Each phase of the disconnector has a pair of parallel blades that make the visible break. Please design the blade; one shape must serve both sides of the pair. We build 600 three-phase units a year, so 3,600 blades.

All distances run from the hinge axis along the blade.

- Hinge: a copper tongue 10 mm thick between the blades, clamped by a sprung M8 bolt with 380 N. The tongue's block begins to widen 20 mm below the axis, and 24 mm below it is 1.3 mm wider on each side.
- Push rod: a 10 mm pin at 112, with up to 1.1 kN on the pair.
- Second sprung M8 bolt: at 284, 195 N.
- Jaw: 10 mm thick, from 300 to 340.
- Tip cover: sits on the upper edges, 20 mm above the centre line.

Closed, the blades slope down 28° from the hinge; they swing up by 57°. The pair carries 630 A, and 20 kA for 4 s, but never breaks current. It hangs bare in rain and must last 2,000 operations.

Half of 630 A has to pass the weakest section of a blade that also slides on its contacts. I use flat ETP copper, 40 x 5 mm, cut by laser and silver-plated for the sliding faces.

The weakest place is the push rod's 10 mm hole. Two shallow grooves run beside it in the outer face, so 200 - 50 - 8 = 142 mm² remain, and 315 A makes 2.2 A/mm². A third groove lies further out. All three are milled, 4 mm wide and 1 mm deep.

The blade reaches 340 mm from the hinge, to the jaw's far edge, so it covers the jaw's whole width. The bolt holes are 8.2 mm, which lets the blade move along the bolts as the springs squeeze it.

Behind the hinge it runs on for 20 mm, with corners cut by 12 mm. A square corner would reach 28 mm from the axis and strike the block as the blade rises. Both corners are cut, because the second blade of a pair is the first turned over.

The part in CadQuery (millimetres):

```python
"""Blade."""

import cadquery as cq

O = (0, 0)
BLADE_W, BLADE_T, BLADE_BACK, BLADE_PIN, BLADE_BOLT, BLADE_TIP = 40, 5, 20, 112, 284, 340
BLADE_HOLE, BLADE_CORNER = 8.2, 12
BLADE_LINES, BLADE_LINE = [(-126, -28, -11), (-126, -28, 11), (-249, -131, 0)], (4, 1)  # from, to, across; width, depth

flank = [(BLADE_BACK, BLADE_W / 2 - BLADE_CORNER), (BLADE_BACK - BLADE_CORNER, BLADE_W / 2), (-BLADE_TIP, BLADE_W / 2)]

blade = (
    cq.Workplane("XY")
    .polyline(flank + [(x, -y) for x, y in flank[::-1]])
    .close()
    .extrude(BLADE_T)
    .edges("|Z and (not <X)")
    .fillet(3)
    .edges("|Z and <X")
    .fillet(5)
)

blade = (
    blade.faces(">Z")
    .workplane(origin=(0, 0, BLADE_T))
    .pushPoints([O, (-BLADE_BOLT, 0)])
    .hole(BLADE_HOLE)
    .faces(">Z")
    .workplane(origin=(0, 0, BLADE_T))
    .pushPoints([(-BLADE_PIN, 0)])
    .hole(10)
)

for start, end, across in BLADE_LINES:
    line = (
        cq.Workplane("XY", origin=(0, 0, BLADE_T))
        .center((start + end) / 2, across)
        .slot2D(end - start + BLADE_LINE[0], BLADE_LINE[0])
        .extrude(-BLADE_LINE[1])
    )
    blade = blade.cut(line)

result = blade
```
